Under the screen of a vibrating sieve, a pan collects strained water-based paint and leads it to a side outlet. Datum: the sieve's axis and the top of the carrier ring on which the pan rests, z = 0.

- The ring's top face runs from 278 to 298 mm radius. Three round posts leave 300.5 mm radius free.
- The screen's ring, 589 mm across and 6 mm thick, lies on the pan's rim over a gasket 2.8 mm thick when squeezed. The pan must keep it central within 4 mm.
- Clamps press the rim down with 1,350 N in all.
- An outlet tube, 89 mm across, is welded to the underside. Its axis crosses the sieve's axis at z = −56 and falls at 13°.
- Rod ends stand below, up to z = −139, and need 10 mm of clearance.
- Must not rust or taint paint, and must wipe clean.
- 150 a year.

A round shell with no seams is easiest to wipe, so the pan is spun from 1.5 mm stainless 304. From 274 mm radius it falls 87 mm to a flat of 76 mm radius, a slope of 24°. Its underside stays 52 mm above the rod ends.

The rim lies flat on the carrier ring, which carries the clamps' load straight through. At its edge a lip turns up to 299.5 mm outside radius, 1 mm inside the posts. The lip's inner face leaves the screen's ring 3.5 mm of play.

The outlet is a tapered opening. It starts 52 mm beyond the axis on the far side and ends 145 mm out toward the tube, where it is up to 74 mm wide. It stays within the tube's width, so product drops into the sloping tube even from the middle. The flat beside the opening keeps a thin film, which must be wiped.

CAD program (FreeCAD, mm):

```python
"""Pan.

The origin is the middle of the flat's upper face, 85.5 mm below the top of the carrier ring; the outlet tube runs toward -x.
ring_z and pan_z are heights above the floor, of the carrier ring's and the pan's undersides.
"""

import FreeCAD as App
import Part
from FreeCAD import Vector

ring_z = 695
ring_h = 40
ring_top = ring_z + ring_h
sheet_t = 1.5
pan_z, pan_flat_r, pan_mouth_r, pan_lip_r, pan_lip_h = 648, 76, 274, 299.5, 9
outlet = ((40, 12), (-108, 37))  # x and radius of both ends of the pan's outlet


def top_face(shape):
    return max(shape.Faces, key=lambda f: f.CenterOfMass.z)


def spun(mandrel):
    """A spun shell, one sheet thick outside the mandrel's profile."""
    solid = mandrel.revolve(Vector(0, 0, 0), Vector(0, 0, 1), 360)
    top = top_face(solid).CenterOfMass.z
    bends = [
        e for e in solid.Edges
        if isinstance(e.Curve, Part.Circle) and e.Curve.Center.z < top - 0.001
    ]
    solid = solid.makeFillet(2 * sheet_t, bends).Solids[0]
    return solid.makeThickness([top_face(solid)], sheet_t, 0.0001)


def pan_profile():
    depth, lip = ring_top - pan_z, pan_lip_r - sheet_t
    rim = depth + pan_lip_h - sheet_t
    points = [(0, 0), (pan_flat_r, 0), (pan_mouth_r, depth), (lip, depth), (lip, rim), (0, rim), (0, 0)]
    return Part.Face(Part.makePolygon([Vector(x, 0, z) for x, z in points]))


def outlet_shape(z):
    (x1, r1), (x2, r2) = outlet
    lean = (r2 - r1) / (x1 - x2)
    (ax, ay), (bx, by) = ((x + r * lean, r * (1 - lean**2) ** 0.5) for x, r in outlet)
    a1, a2 = Vector(ax, -ay, z), Vector(ax, ay, z)
    b1, b2 = Vector(bx, by, z), Vector(bx, -by, z)
    edges = [
        Part.Arc(a1, Vector(x1 + r1, 0, z), a2).toShape(),
        Part.LineSegment(a2, b1).toShape(),
        Part.Arc(b1, Vector(x2 - r2, 0, z), b2).toShape(),
        Part.LineSegment(b2, a1).toShape(),
    ]
    return Part.Face(Part.Wire(edges))


depth = ring_top - pan_z
result = spun(pan_profile()).cut(outlet_shape(-depth).extrude(Vector(0, 0, 2 * depth)))
Part.show(result)
```
